Each pole of a 30 A switch needs a conductor from its plug contact to its fixed switch contact. Nine thousand are needed a year.

Datum: the plug contact's rivet at x 0, y 0; mm.

- Plug contact: 16 long and 18 wide, on the underside, held by a 4 mm rivet.
- Switch contact: foot 14 × 14, on top, with a 4 mm rivet at x 64. A blade enters it edge-on, so it must stay in line.
- The conductor lies flat on two insulators with M5 inserts at x −21, 21 and 41. A moulded pip, 3 across, stands up at x 53.
- Room: x −28 to 72.5 between moulded walls, and 18 wide at the switch end.
- Load: 30 A continuous, and the push and pull of plugging in.
- Indoors, in still air inside a closed box.

The link is a straight strip of ETP copper, 98 × 14 × 1.9 mm, blanked in one stroke and tinned so that its joints stay clean.

Its width matches the switch contact's foot. The screw holes are the narrowest places: (14 − 5.5) × 1.9 = 16 mm², or 1.9 A/mm². Over the 64 mm between the contacts the strip loses only about 0.04 W.

Screws in 5.5 mm holes would let the link shift sideways, and the blade would then meet one leaf of the contact first. A 3.1 mm hole fits over the pip, 11 mm from the switch contact, and sets that end in line. The rivet holes are 4.1 mm.

The ends stop 1 mm and 1.5 mm short of the walls, with corners rounded by 2 mm.

The model, in CadQuery:

```python
"""Line link. The plug contact's rivet is at x = 77 here, and the underside lies on z = 0."""

import cadquery as cq

M5_CLEAR = 5.5
RIVET_HOLE = 4.1
STAB_X = 77
BAR_W = 14
BAR_T = 1.9
LINK_SCREWS = (STAB_X - 21, STAB_X + 21)
PIVOT_X = 186
JAW_X = PIVOT_X - 45
JAW_W = 14
CHUTE_X = PIVOT_X - 68
PIP_D = 3
LINK_PIP = (JAW_X - 11, 0)

start, end = LINK_SCREWS[0] - 6, JAW_X + JAW_W / 2
link = (
    cq.Workplane("XY")
    .moveTo((start + end) / 2, 0)
    .rect(end - start, BAR_W)
    .extrude(BAR_T)
    .edges("|Z")
    .fillet(2)
    .faces(">Z")
    .workplane(origin=(0, 0, 0))
    .pushPoints([(x, 0) for x in (*LINK_SCREWS, CHUTE_X)])
    .hole(M5_CLEAR)
    .pushPoints([(STAB_X, 0), (JAW_X, 0)])
    .hole(RIVET_HOLE)
    .pushPoints([LINK_PIP])
    .hole(PIP_D + 0.1)
)

result = link
```
